A robot's aluminium shoulder turns on its base, and a rubber lip seal in the base keeps splashes and dust out of the drive. The cast spigot is too soft for the lip to run on. Design the running surface.

- Spigot: Ø93.9 mm, 7 mm long, pointing down from the shoulder's face.
- Seal: for a 100 mm shaft; the lip touches 4.5 to 5.8 mm below that face.
- Screw heads lie 8.5 mm below the face.
- The shoulder is lowered into the seal, which is already fitted.
- Motion: ±165° at up to 407°/s, thousands of times a day. No torque passes through the part except the lip's drag.
- Quantity: 300 a year.

At 407°/s the lip rubs at 7.1 × 0.05 = 0.36 m/s, always over the same narrow band, and dust will collect there. I want a hard, smooth track, so the ring is turned from 42CrMo4, hardened to 50 HRC and ground to 100 mm outside.

The bore is 94 mm. That leaves 0.05 mm all round the spigot for adhesive, enough to hold against a lip's drag without a press fit that would stretch a thin hard ring. The wall is 3 mm.

It is 7 mm long, as the spigot, and stays 1.5 mm clear of the screw heads. The lower edge has a slim lead, 0.8 mm long and 0.4 mm deep, that opens the lip as the shoulder comes down. The lip then rests on the full diameter, 0.4 mm above the lead. A 0.5 mm chamfer in the upper end of the bore guides the ring onto the spigot.

The model, in CadQuery:

```python
"""J1 seal sleeve. z = 0 is its lower end, 7 mm below the shoulder's face."""

import cadquery as cq

LEAD = 0.5  # lead-in chamfer of bores and spigots
DECK_Z = 163.5
J1_SEAL = (100, 120, 7)
SEAM_Z = DECK_Z + 1
J1_SPIGOT_Z = 157.5
SLEEVE_BORE = 94
SLEEVE_LEAD = 0.8

SLEEVE_L, SLEEVE_R = SEAM_Z - J1_SPIGOT_Z, J1_SEAL[0] / 2
SLEEVE_PROFILE = [
    (SLEEVE_R - SLEEVE_LEAD / 2, 0),
    (SLEEVE_R, SLEEVE_LEAD),
    (SLEEVE_R, SLEEVE_L),
    (SLEEVE_BORE / 2 + LEAD, SLEEVE_L),
    (SLEEVE_BORE / 2, SLEEVE_L - LEAD),
    (SLEEVE_BORE / 2, 0),
]

result = (
    cq.Workplane("XZ")
    .polyline(SLEEVE_PROFILE)
    .close()
    .revolve(360, (0, 0, 0), (0, 1, 0))
)
```
